Please design the mount for a survey drone's downward camera. Take the middle of the lens as datum, x across the aircraft and y along it.

Two carbon tubes, 10 mm in diameter, run fore and aft with their centres at x = ±60 mm. The mount rests on top of them and may be glued. The camera stands on the mount: its body is 72 mm in x and 56 in y, and its lens, 50 mm across, points down between the tubes. Four M3 threads, 6 mm deep, lie in its underside at x = ±30, y = ±22. They must be reachable from below through a hatch.

The payload can grow to 1.2 kg, and the aircraft pulls 3 g, so allow for 35 N. Every gram counts. We build 60 a year.

Everything lies in one plane, so a flat piece of 3 mm aircraft plywood, cut by laser and sealed at the edges, is enough. It also glues well to carbon tube.

It measures 134 x 70 mm. That covers both tubes with 2 mm to spare outside and gives two glue lines 70 mm long. The lens passes through a 52 mm hole with 1 mm all round, and four 3.4 mm holes take the camera's screws from below.

The weak place is beside the lens, where only 70 - 52 = 18 mm of width is left. Half of the 35 N acts 30 mm in from each tube, so the bending moment is 17.7 x 30 = 530 N mm. On 18 x 3² / 6 = 27 mm³ that makes 20 MPa, even if the camera's stiff base carried none of it. The plywood stands that, and a thicker plate would only add weight.

The part in OpenSCAD (millimetres):

```openscad
// Payload plate.

$fn = 96;

CLEAR_3 = 3.4;  // ISO 273 clearance hole
STIFFENER_X = 60;
TRAY_T = 3;
CAMERA = [72, 56, 48];
CAMERA_HOLES = [60, 44];
LENS = [50, 52];
CORNER_R = 6;
eps = 0.01;

module grid(size) {
    for (a = [-1, 1], b = [-1, 1])
        translate([a * size[0] / 2, b * size[1] / 2])
            children();
}

module rounded_rectangle(size, r) {
    offset(r = r)
        square([size[0] - 2 * r, size[1] - 2 * r], center = true);
}

difference() {
    linear_extrude(height = TRAY_T)
        rounded_rectangle([2 * STIFFENER_X + 14, CAMERA[1] + 14], CORNER_R);

    translate([0, 0, -eps]) {
        cylinder(h = TRAY_T + 2 * eps, r = LENS[0] / 2 + 1);
        grid(CAMERA_HOLES)
            cylinder(h = TRAY_T + 2 * eps, d = CLEAR_3);
    }
}
```
